The spring cylinder of a tamping rammer stands on a cast foot plate. This ring joins the two and carries a protective sleeve.

Datum: the foot plate's joint face, on the cylinder's axis.

- The cylinder tube is weldable steel, 91.5 mm outside and 80 mm inside. Its end sits 6 mm above the datum. The joint is permanent and oil-tight.
- A spigot on the foot plate, 79.9 mm across and 4 mm high, centres the ring.
- An O-ring groove in the foot plate spans diameters 90 to 98 mm.
- Eight M10 screws come up on a 118 mm circle, evenly spaced. Every second one ends 13 mm above the datum and holds this ring. The others reach 33 mm and need at least 15 mm of thread in the sleeve above.
- The sleeve's base is 150 mm across. Its bore widens to 101.7 mm at the bottom.
- The springs pull the cylinder upward with up to 6 kN, 11 times a second.
- Yearly need: 1,500.

The ring must weld to the tube, seal flat on the foot plate and hold 6 kN of pulsing pull.

It is S355 steel, turned from a slice of hollow bar. A recess of 91.6 mm takes the tube's end 8 mm deep, and a 6 mm lip below it, bored to 80 mm, fits over the spigot. The weld lies at the top corner, inside the sleeve's relief.

At 14 mm thick, the ring gives the four short screws 13 mm of thread. Each carries 1.5 kN, or 26 MPa on an M10's 58 mm². The four long screws pass through 11 mm holes and still have 19 mm left for the sleeve.

The outside is 150 mm, like the sleeve's base, with a 1 mm chamfer on top. Welding pulls a ring out of flat, so the joint face is ground and the screw holes are drilled after it.

The model, in FreeCAD:

```python
"""Cylinder flange."""

import math

import FreeCAD as App
import Part
from FreeCAD import Vector

BASE_PCD = 118
TUBE_BORE = 80
TUBE_SEAT = 6
LAND_D = 91.5
FLANGE_D = 150
FLANGE_T = 14

flange = Part.makeCylinder(FLANGE_D / 2, FLANGE_T)
top_edges = [e for e in flange.Edges if e.BoundBox.ZMin > FLANGE_T - 0.01]
flange = flange.makeChamfer(1, top_edges)

cutters = [
    Part.makeCylinder(TUBE_BORE / 2, FLANGE_T + 2, Vector(0, 0, -1)),
    Part.makeCylinder((LAND_D + 0.1) / 2, FLANGE_T - TUBE_SEAT + 1, Vector(0, 0, TUBE_SEAT)),
]

for start_angle, diameter in ((22.5, 10), (67.5, 11)):
    for i in range(4):
        angle = math.radians(start_angle + i * 90)
        x = BASE_PCD / 2 * math.cos(angle)
        y = BASE_PCD / 2 * math.sin(angle)
        cutters.append(Part.makeCylinder(diameter / 2, FLANGE_T + 2, Vector(x, y, -1)))

result = flange.cut(cutters).removeSplitter()
Part.show(result)
```
